A gas coupling must be removable from the thin wall of a helium vessel. This part makes the connection.

Vessel side, from the vessel's axis:
- The wall is steel, 160.8 mm outside diameter and 4 mm thick, with a radial hole of 25 H7. The joint is permanent and gas-tight.
- The coupling's shoulder is to seat 89.5 mm from the axis.

Coupling side, inward from that shoulder:
- Shoulder 27 mm across.
- Pilot 22.66 h7, from 0 to 2.5 mm.
- Neck 20.4 mm, from 2.5 to 4.65 mm, carrying an O-ring 20 × 1.5.
- Thread 7/8-20 UNEF, from 4.65 to 13 mm.
- Seating torque 70 Nm, metal to metal.

Pressure is 27.5 bar gauge, in helium with traces of oil. Make 6,000 a year.

All the working faces are round and share one axis, so the boss is turned from S235 bar, which brazes well to the vessel.

Its 25 js7 spigot fits the hole closely enough for molten copper to creep in during furnace brazing. It is 6.9 mm long, so it passes right through the 4 mm wall. A 27 mm head stands 9.1 mm proud and puts the face at 89.5 mm.

The counterbore is 22.7 H8 and 5 mm deep. Over the 20.4 mm neck it leaves 1.15 mm for the 1.5 mm cord, a squeeze of 23%. A taper from 23.7 mm over the first millimetre leads the O-ring in without cutting it.

The flat face left outside that taper is 106 mm². At 70 Nm the thread pulls with about 15.8 kN, which gives 149 MPa, below the steel's 235 MPa. The thread runs from the counterbore right through and is tapped after brazing, so the furnace cannot spoil it.

The part in FreeCAD (millimetres):

```python
"""Port boss. Origin on the face that takes the coupling's shoulder, 89.5 mm from the vessel's axis; z points outward."""

import FreeCAD as App
import Part
from FreeCAD import Vector

INCH = 25.4
SHELL_D = 6 * INCH
CAP_T = 4
SLIP = 0.4  # nominal play on diameter between the vessel's 6 inch tube and the 4 mm wall, which goes over it
CAP_D = SHELL_D + SLIP + 2 * CAP_T
BOSS_D, BOSS_FACE_X = 27, 89.5
BOSS_PROUD = BOSS_FACE_X - CAP_D / 2
BOSS_L, PORT_D = 16, 25  # the spigot is pushed in size for size: 0.03 of gap at most for the copper
TAIL_D = 7 / 8 * INCH
GLAND_D, GLAND_L, MOUTH_D, LEAD_IN = 22.7, 5, 23.7, 1
EDGE = 0.3


def half_section(*corners):
    """Face to revolve about z, from corners given as (diameter, z)."""
    points = [Vector(d / 2, 0, z) for d, z in corners]
    return Part.Face(Part.makePolygon(points + points[:1]))


section = half_section(
    (BOSS_D - 2 * EDGE, 0), (BOSS_D, -EDGE), (BOSS_D, -BOSS_PROUD), (PORT_D, -BOSS_PROUD),
    (PORT_D, -BOSS_L + EDGE), (PORT_D - 2 * EDGE, -BOSS_L),
    # O-ring gland and through thread
    (TAIL_D, -BOSS_L), (TAIL_D, -GLAND_L), (GLAND_D, -GLAND_L),
    (GLAND_D, -LEAD_IN), (MOUTH_D, 0))
boss = section.revolve(Vector(0, 0, 0), Vector(0, 0, 1), 360)

result = boss
Part.show(result)
```
